We're covering the tower on a measuring machine's carriage. Your piece is the left half of the rear cover; the right half is welded to it at x = 0. Zero is the ram's axis at the beam's mid-height, with y to the back and z up.

The front cover's side has its inner face at x = -122.5 and ends at y = 77. Behind it stands a post with its face at x = -121 and M4 threads at y = 59, z = 179, 452, 725 and 998; one row of screws should hold both covers. The lid's underside is at z = 1,028.5.

The tower travels along the beam, past fittings up to z = 110. The carriage's own top plate reaches out to x = -122, with its upper face at z = 130.9, and a buffer stands out sideways from its edge, up to z = 129. A cable tray's rear wall stands at y = 302, and your cover should hang behind it to z = -50 or lower. You have room to y = 320. A motor inside, near z = 230, gives off about 20 W. The cover moves and comes off for service. 200 a year.

It travels with the carriage, so I use 1.52 mm 5052 aluminium, which folds without cracking and welds well. One laser-cut blank with one bend makes a side and half the back.

The side lies at x = -122.5, between front cover and post, and starts at y = 50. That gives a 27 mm lap, and four 4.5 mm holes let the front cover's screws pass through both sheets.

The back is at y = 308, so its inner face clears the tray by 4.5 mm. It hangs down to z = -65. The side can't, because it would hit the top plate, its buffer and the fittings on the beam, so it is cut away below z = 133, together with the bend. That is 23 mm above the tallest fitting, but only 2.1 mm above the top plate, so the cut can't come lower.

For the motor's heat there are two rows of seven upright slots, 60 x 6 mm: one at z = 230, level with the motor, one at z = 950 under the lid. Warm air rises from one to the other. The finish is powder coat, after welding.

The model, in OpenSCAD:

```openscad
// Tower left cover.

$fn = 96;
eps = 0.01;

SHEET = 1.52;  // all covers; most bends have an inner radius of one thickness
CLEAR_4 = 4.5;
TOWER_X = 124;
TOWER_Y = [-123, 308];
TOWER_Z = [-143, 1030];
TOWER_SEAM = 77;
TOWER_LAP = 27;
TOWER_NOTCH = 133;
APRON_Z = -65;
TOWER_SCREW_Y = 59;
TOWER_SCREWS_Z = [for (k = [0:4]) -94 + 273 * k];
// in the rear wall, level with the motor and under the lid
VENT = [60, 6];
VENTS_X = [20:14:104];
VENTS_Z = [230, 950];

x = -(TOWER_X - SHEET);
rear = TOWER_Y[1];
front = TOWER_SEAM - TOWER_LAP;
top = TOWER_Z[1] - SHEET;
bend = [x + 2 * SHEET, rear - 2 * SHEET];  // centre of the bend

// The area within the side and rear walls, with radius r at the bend
module inside(r, over = 0) {
    hull() {
        translate(bend) circle(r);
        translate([bend[0] - r, front - over])
            square([r - bend[0] + over, 1]);
        translate([-1, front - over])
            square([1 + over, bend[1] + r - front + over]);
    }
}

module fold() {
    translate([0, 0, APRON_Z])
        linear_extrude(top - APRON_Z)
            difference() {
                inside(2 * SHEET);
                inside(SHEET, over = 1);
            }
}

module slot(size) {
    hull()
        for (end = [-1, 1])
            translate([0, end * (size[0] - size[1]) / 2])
                circle(d = size[1]);
}

difference() {
    fold();

    // notch at the foot of the side wall
    translate([x - 3 * SHEET, 0, APRON_Z - 1])
        cube([6 * SHEET, rear + 1, TOWER_NOTCH - APRON_Z + 1]);

    // screw holes
    for (k = [1:4])
        translate([x - eps, TOWER_SCREW_Y, TOWER_SCREWS_Z[k]])
            rotate([0, 90, 0])
                cylinder(d = CLEAR_4, h = SHEET + 2 * eps);

    // vents
    translate([0, rear + eps, 0])
        rotate([90, 0, 0])
            linear_extrude(SHEET + 2 * eps)
                for (vx = VENTS_X, vz = VENTS_Z)
                    translate([-vx, vz])
                        slot(VENT);
}
```
